Needed: an outer guide for the closing end of a pole-mounted fuse, to turn back a tube that is swung in wide. It fixes to the end face of a steel arm, 50 mm wide and 6 thick. Sizes are from the middle of that end face; "back" is over the arm.

- The tube's end is 32 mm across, comes down from above up to 30 mm off the middle, and closes with its axis 55 mm up.
- A latch on the tube, 24 mm to either side of the middle, pivots 31 mm up. The guide must never touch it when the tube is closed.
- A plate 70 mm wide stands across the arm, 17 mm back.
- Side push at the top: about 50 N.
- Nothing may catch the hook stick or the tube on the way out.
- 3,000 a year, outdoors.

A guide that only has to turn a round tube inward can be round itself, so I bend one 7 mm S235 rod into a pair of arms, weld it across the arm's end and galvanise it.

The rod crosses the end face with about 36 mm of straight length for the weld. Both arms then rise and flare, to about 58 mm from the middle at 85 mm up. The latch sets that width, not the tube: on a tube end 30 mm off it reaches 30 + 24 = 54 mm from the middle. A crown at 46 mm would do for the tube alone, but the latch would reach 8 mm beyond it, and could land on the rod instead of sliding inward. At 58 mm the crown is 4 mm beyond the latch. At the latch pivot's height the rod's inner side is about 33 mm out, 9 mm clear of the latch.

The tips turn back and down over the arm, so they offer no open end to a stick. They pass about 21 mm outside the 70 mm plate.

A 50 N push at the top gives 50 × 85 / 33.7 = 126 MPa at the foot. All bends share one centreline radius of 11 mm, about 1.6 times the rod, so one bending tool does them all.

The part in FreeCAD (millimetres):

```python
"""Guide hooks. The origin is on the rod's axis, 3.5 mm in front of the middle of the arm's end face; x points away from the arm, z up."""

import math

import FreeCAD as App
import Part
from FreeCAD import Vector

HOOK_D, HOOK_R = 7, 11
HOOK_SIDE = [(0, 26, 0), (5, 57, 89), (-22, 60, 80)]  # foot, shoulder and tip of one hook; the pair flares, to take in a latch 54 off the middle
HOOK_LINE = [Vector(x, -y, z) for x, y, z in HOOK_SIDE[::-1]] + [Vector(*p) for p in HOOK_SIDE]

edges = []
start = HOOK_LINE[0]
for before, corner, after in zip(HOOK_LINE, HOOK_LINE[1:], HOOK_LINE[2:]):
    u = (before - corner).normalize()
    v = (after - corner).normalize()
    half = u.getAngle(v) / 2
    setback = HOOK_R / math.tan(half)
    bend_start = corner + u * setback
    bend_mid = corner + (u + v).normalize() * (HOOK_R / math.sin(half) - HOOK_R)
    bend_end = corner + v * setback
    edges.append(Part.LineSegment(start, bend_start).toShape())
    edges.append(Part.Arc(bend_start, bend_mid, bend_end).toShape())
    start = bend_end
edges.append(Part.LineSegment(start, HOOK_LINE[-1]).toShape())
path = Part.Wire(edges)

profile = Part.Wire(Part.Circle(HOOK_LINE[0], HOOK_LINE[1] - HOOK_LINE[0], HOOK_D / 2).toShape())
hooks = path.makePipeShell([profile], True, False)

result = hooks
Part.show(result)
```
